A motor's aluminium frame needs an earth contact that meets the cable plug directly. Height zero is the frame's flat, which is bare metal at this spot.

Below the flat there is 4.1 mm of wall before the bore, where the winding lies. Above it sits the plastic power socket, fitted after this part: a round pocket 4.2 mm across at its narrow end and 1.4 mm deep, then a 1.3 mm hole. The plug takes a round 1 mm contact whose tip stands 7.8 mm above the flat.

The joint must stay conductive through vibration and heat, and bear plugging and unplugging without turning or pulling out. We need 40,000 a year.

A stud screwed into the frame gives a clamped metal joint that doesn't rely on the plastic socket. Brass C260 conducts well and can be turned, if less freely than leaded brass. Cold heading would waste less metal but can't make this shape: the hexagon alone would take 16 mm of 1 mm wire, far more than two blows can gather, and a heading die can't release the relief beneath it. So I turn the pin from 3.5 mm hexagon bar on an automatic lathe and roll the thread. About three quarters of the bar becomes swarf, under 1 g a pin, which is sold back. The pin is then plated.

The contact is 1 mm thick, pointed, and ends at 7.8 mm. At its foot a hexagon of 3.5 mm across flats and 1.2 mm high takes the spanner and bears on the bare flat. Its corners measure 4.04 mm, so it fits the pocket, with 0.2 mm above it.

The M2.5 shank is 4 mm long and stops short of the bore. Directly under the hexagon a relief, 1.9 mm thick and 0.9 mm long, lets the collar seat fully before the thread runs out.

The part in FreeCAD (millimetres):

```python
"""Earth pin. Its hexagon bears on the frame, left bare there, at z = 0."""

import math

import FreeCAD as App
import Part
from FreeCAD import Vector

POWER_PIN_D, POWER_PIN_TOP, PIN_POINT = 1, 7.8, 0.25
EARTH_D, EARTH_L, EARTH_HEX = 2.5, 4, (3.5, 1.2)  # the earth pin is a stud, screwed into the frame
EARTH_RELIEF = (1.9, 0.9)


def section(corners):
    """Half section for a revolve about z, from (diameter, z) corners."""
    points = [Vector(d / 2, 0, z) for d, z in corners]
    return Part.Face(Part.makePolygon(points + points[:1]))


CONTACT_TIP = [(0, POWER_PIN_TOP), (POWER_PIN_D - 2 * PIN_POINT, POWER_PIN_TOP), (POWER_PIN_D, POWER_PIN_TOP - PIN_POINT)]


def shank(d, length):
    return [(d, -length + 0.12 * d), (0.76 * d, -length), (0, -length)]


neck, relief = EARTH_RELIEF
stud = section([*CONTACT_TIP, (POWER_PIN_D, 0), (neck, 0), (neck, -relief), (EARTH_D, -relief), *shank(EARTH_D, EARTH_L)])
stud = stud.revolve(Vector(0, 0, 0), Vector(0, 0, 1), 360)

corner_radius = EARTH_HEX[0] / 2 / math.cos(math.pi / 6)
corners = [Vector(corner_radius * math.cos(i * math.pi / 3), corner_radius * math.sin(i * math.pi / 3), 0) for i in range(6)]
hexagon = Part.Face(Part.makePolygon(corners + corners[:1])).extrude(Vector(0, 0, EARTH_HEX[1]))

result = stud.fuse(hexagon).removeSplitter()
Part.show(result)
```
